- A turning carrier on a fixed shaft. It joins a chain sprocket to a rubber feed roller.
- Datum: floor of the chain case, distances outwards.
- Shaft: 16 mm, fixed, with thrust faces at 4.8 and 66.2 mm. Two bought bushes run on it: 20 mm outside, 14 mm in the bore, with a flange of 24 × 2 mm.
- Sprocket: 24 mm bore, 5.3 mm thick, centred at 16 mm, with four 4.5 mm holes on a 15.8 mm radius. The chain's plates come in to radius 19.8 mm and reach 21.4 mm from the datum.
- Roller: seat at 57 mm, 30 mm bore, two M8 screws 48 mm apart from the front. Its back is hollow from 27 mm, and the seat inside is 70 mm wide.
- Load: about 300 N of pressure and 300 N of pull at 60 mm radius.
- Dust; 1,600 a year, four per machine.

The pull makes 300 × 0.06 = 18 N m, which passes from sprocket to roller through this piece. All its fits are round and on one axis, so it is turned from 6061-T6 bar, which is light and holds threads well.

The back spigot is 23.96 mm and centres the sprocket. Four M4 screws drive it, each with 18/(4 × 0.0158) = 285 N. Next to it the body is only 38.6 mm across, so the chain's plates clear it by 0.5 mm. Beyond the chain it widens to 66 mm inside the hollow roller. That gives the M8 screws a broad face and 17 mm of thread.

A 29.94 mm pilot, 7 mm long, centres the roller, so the screws only clamp and a worn roller comes off without touching the chain.

The 20 mm bore takes a bush at each end, as far apart as the length allows. With their flanges the stack is 61 mm and leaves 0.4 mm of end play.

CAD program (build123d, mm):

```python
"""Supporter."""

import math
from build123d import *

PITCH = {3: 0.5, 4: 0.7, 5: 0.8, 6: 1, 8: 1.25, 10: 1.5, 12: 1.75}  # ISO coarse threads
TAP_DRILL = {3: 2.5, 4: 3.3, 5: 4.2, 6: 5, 8: 6.8, 10: 8.5, 12: 10.2}
UP = (0, 0, 1)
DOWN = (0, 0, -1)


def polar(r, angle):
    return r * math.cos(math.radians(angle)), r * math.sin(math.radians(angle))


tooth_w = 5.3
teeth_roller = 16
case_chain_z = 16
supporter_z, supporter_face, supporter_bore, pilot_d, spigot_d = (7, 64), 57, 20, 30, 24
roller_screw_r = 24
roller_thread = 17
sprocket_screw_r = 15.8


def along(point, way, x_dir=None):
    """The place at point whose z axis points along way."""
    return Location(Plane(origin=point, z_dir=way, x_dir=x_dir))


def outline(points, plane=Plane.XY, r=0):
    with BuildSketch(plane) as sketch:
        with BuildLine():
            Polyline(*points, close=True)
        make_face()
        if r:
            fillet(sketch.vertices(), r)
    return sketch.sketch


def half(points):
    """A half section of (radius, z) points, to revolve about z."""
    return outline(points, Plane.XZ)


def turned(points):
    with BuildPart() as part:
        revolve(half(points), Axis.Z)
    return part.part


def bore(points, way, d, depth, lead=0.0):
    """Flat-bottomed holes from points along way, with a chamfer at the mouth."""
    mouth = [(d / 2 + lead, 0), (d / 2, lead)] if lead else [(d / 2, 0)]
    with Locations(*[along(p, way) for p in points]):
        add(turned([(0, 0), *mouth, (d / 2, depth), (0, depth)]), mode=Mode.SUBTRACT)


def pilot_depth(m, depth):
    return depth + math.ceil(2 * PITCH[m])


def tapped(points, way, m, depth):
    """Blind tapped holes, with the drilled hole and its point under the thread."""
    r, deep = TAP_DRILL[m] / 2, pilot_depth(m, depth)
    with Locations(*[along(p, way) for p in points]):
        add(turned([(0, 0), (m / 2, 0), (m / 2, depth), (r, depth), (r, deep), (0, deep + 0.6 * r)]), mode=Mode.SUBTRACT)


supporter_seat = case_chain_z + tooth_w / 2
supporter_profile = [(spigot_d / 2 - 0.5, supporter_z[0]), (spigot_d / 2 - 0.02, supporter_z[0] + 0.5), (spigot_d / 2 - 0.02, supporter_seat), (19.3, supporter_seat), (19.3, 23), (33, 35), (33, supporter_face),
                     (pilot_d / 2 - 0.03, supporter_face), (pilot_d / 2 - 0.03, supporter_z[1] - 0.5), (pilot_d / 2 - 0.5, supporter_z[1])]
roller_screws = [(s * roller_screw_r, 0) for s in (1, -1)]
sprocket_screws = [polar(sprocket_screw_r, a + 180 / teeth_roller) for a in range(45, 360, 90)]

with BuildPart() as part:
    revolve(half([(0, supporter_z[0]), *supporter_profile, (0, supporter_z[1])]), Axis.Z)
    bore([(0, 0, supporter_z[1])], DOWN, supporter_bore, 60, 0.5)
    tapped([(x, y, supporter_face) for x, y in roller_screws], DOWN, 8, roller_thread)
    tapped([(x, y, supporter_seat) for x, y in sprocket_screws], UP, 4, 12)

result = part.part
```
